Please design the magnetic core for the rotor of a two-pole capacitor motor, 230 V at 50 Hz, which drives a chain hoist. It runs at 2,680 rpm in both directions, gives 1.0 N m and pulls out at 1.9 N m. It must start under load from any position.

The stator has a bore of 54 mm and 24 slots. Measured from the stator's front face, the core may fill the first 52 mm; the rest of the stator works a brake magnet. The shaft's seat is 18.04 mm in diameter, and a 21 mm collar on it stops the core at the front face.

An aluminium cage will be cast into the core. Its end rings lie against both faces, between 30 and 52.8 mm in diameter, and every conductor must end within them.

The motor is closed and dry. Quantity: 5,000 a year.

The stator's slots pass a point on the rotor at 24 x 2,680 / 60 = 1,070 Hz. In solid iron that ripple would drive eddy currents, so the core is a stack of stamped 0.5 mm electrical steel, interlocked in the die.

It is 53.4 mm across, which leaves an air gap of 0.3 mm a side; a wider gap would need more magnetising current. The 18 mm bore grips the shaft by 0.04 mm.

There are 18 slots for the cage. With 24, all of them could face stator slots at once and the rotor would tend to lock there; with 18, only every third can. The stack is also twisted by 15 degrees, one stator slot, so the starting torque hardly depends on where the rotor stands.

Each slot is 3.4 x 8.4 mm with round ends. It stops 0.8 mm below the surface, and this closed bridge holds the molten aluminium in. The teeth are 3.3 mm wide at their narrowest, and 8.5 mm of iron remains between slots and bore for the two-pole flux.

The part in CadQuery (millimetres):

```python
"""Rotor core."""

import cadquery as cq

STATOR_BORE = 54
STATOR_SLOTS = 24
AIR_GAP = 0.3
ROTOR_SLOTS = 18
ROTOR_SKEW = 360 / STATOR_SLOTS  # one stator slot, so that the rotor starts under load wherever it stands
ROTOR_L = 52
ROTOR_SEAT = 18


def rotor_bars():
    return (
        cq.Workplane("XY")
        .polarArray(STATOR_BORE / 2 - AIR_GAP - 5, 0, 360, ROTOR_SLOTS)
        .slot2D(8.4, 3.4)
        .twistExtrude(ROTOR_L, ROTOR_SKEW, combine=False)
    )


bars = rotor_bars()
core = (
    cq.Workplane("XY")
    .circle(STATOR_BORE / 2 - AIR_GAP)
    .circle(ROTOR_SEAT / 2)
    .extrude(ROTOR_L)
    .cut(bars)
)

result = core
```
